One wrist drive of the robot starts with a belt from a motor to a tubular shaft. Design the pulley on the shaft.

Datum is the shaft's shoulder, which faces rearward. Behind it the tube is 17 outside and 12 inside, so only shallow cuts are allowed in it. A ball bearing's front face lies 23 mm behind the shoulder. Its inner ring is 19.9 outside and must be held off the shoulder by your part. The bearing's housing comes to 21 mm behind the shoulder, with a 34 mm recess to 22.5. Another pulley turns 2 mm ahead of the shoulder.

The belt is 10 AT3, 270 long, and runs centred 6 mm behind the shoulder. The motor's pulley has 40 teeth and guiding flanges, and stands 75 mm away. Peak torque 0.8 N m, up to 4,900 rpm, dry. 1,500 a year.

The belt's length settles the teeth: 270 less twice 75 leaves 120 mm, which is 40 teeth of 3 mm. Since the other pulley has flanges, this one stays plain. That lets it be sawn from AT3 toothed bar in 7075-T6, turned and broached, with no tooth cutting.

The toothed part is 12 wide, 1 mm more than the belt on each side. Behind it come a 28 mm hub, 9 long, and a nose of 19.5, 2 long. Together they fill the 23 mm between shoulder and bearing. The nose touches only the inner ring, and the hub runs 1.5 mm clear of the housing.

A 2 mm key drives it, with a way only 0.9 deep. At 0.8 N m it presses with about 20 MPa. An M4 set screw in the hub keeps the pulley in place along the shaft.

CAD program (CadQuery, mm):

```python
"""A5 rear pulley."""

import math
import cadquery as cq

KEY, KEYWAY = (8, 2), 0.9  # DIN 6885 A, 2 x 2 x 8, which the thin tubes also take; its depth in the hub

BELT_PITCH = 3
PITCH_LINE = 0.2
AT3_FLOOR, AT3_DEPTH, AT3_FLANK = 1.55, 1, 25  # the AT3 groove with reduced backlash: the belt's tooth, 1.5 at its tip and 1.1 high, bears on the floor and keeps the cords off the crests

# Teeth from z = 0 to its width, then a hub and a nose that bears on a bearing's inner ring.
teeth, bore, width = 40, 17, 12
hub = (28, 9)  # diameter, length
nose = (19.5, 2)  # diameter, length
chamfer = 0.3
set_screw = 4

radius = teeth * BELT_PITCH / (2 * math.pi) - PITCH_LINE
top = width + hub[1]
length = top + nose[1]
flat = width + 5

blank = (
    cq.Workplane("XZ")
    .polyline([
        (bore / 2 + chamfer, 0),
        (radius - chamfer, 0),
        (radius, chamfer),
        (radius, width - chamfer),
        (radius - chamfer, width),
        (hub[0] / 2, width),
        (hub[0] / 2, top - chamfer),
        (hub[0] / 2 - chamfer, top),
        (nose[0] / 2, top),
        (nose[0] / 2, length),
        (bore / 2 + chamfer, length),
        (bore / 2, length - chamfer),
        (bore / 2, chamfer),
    ])
    .close()
    .revolve(360, (0, 0, 0), (0, 1, 0))
)

# The AT3 profile, with a crest on the x axis.
flank_x = 1.2 * AT3_DEPTH * math.cos(math.radians(AT3_FLANK))
flank_y = AT3_FLOOR / 2 + 1.2 * AT3_DEPTH * math.sin(math.radians(AT3_FLANK))
gap = (
    cq.Workplane("XY")
    .polyline([(0, -AT3_FLOOR / 2), (flank_x, -flank_y), (flank_x, flank_y), (0, AT3_FLOOR / 2)])
    .close()
    .extrude(width)
    .val()
)
grooves = (
    cq.Workplane("XY")
    .polarArray(radius - AT3_DEPTH, 180 / teeth, 360, teeth)
    .eachpoint(lambda place: gap.moved(place))
)

keyway = cq.Workplane("XY").box(bore / 2 + KEYWAY, KEY[1], length, centered=(False, True, False))
screw_hole = cq.Workplane("XZ", origin=(0, 0, flat)).circle(set_screw / 2).extrude(-hub[0])

result = blank.cut(grooves).cut(keyway).cut(screw_hole)
```
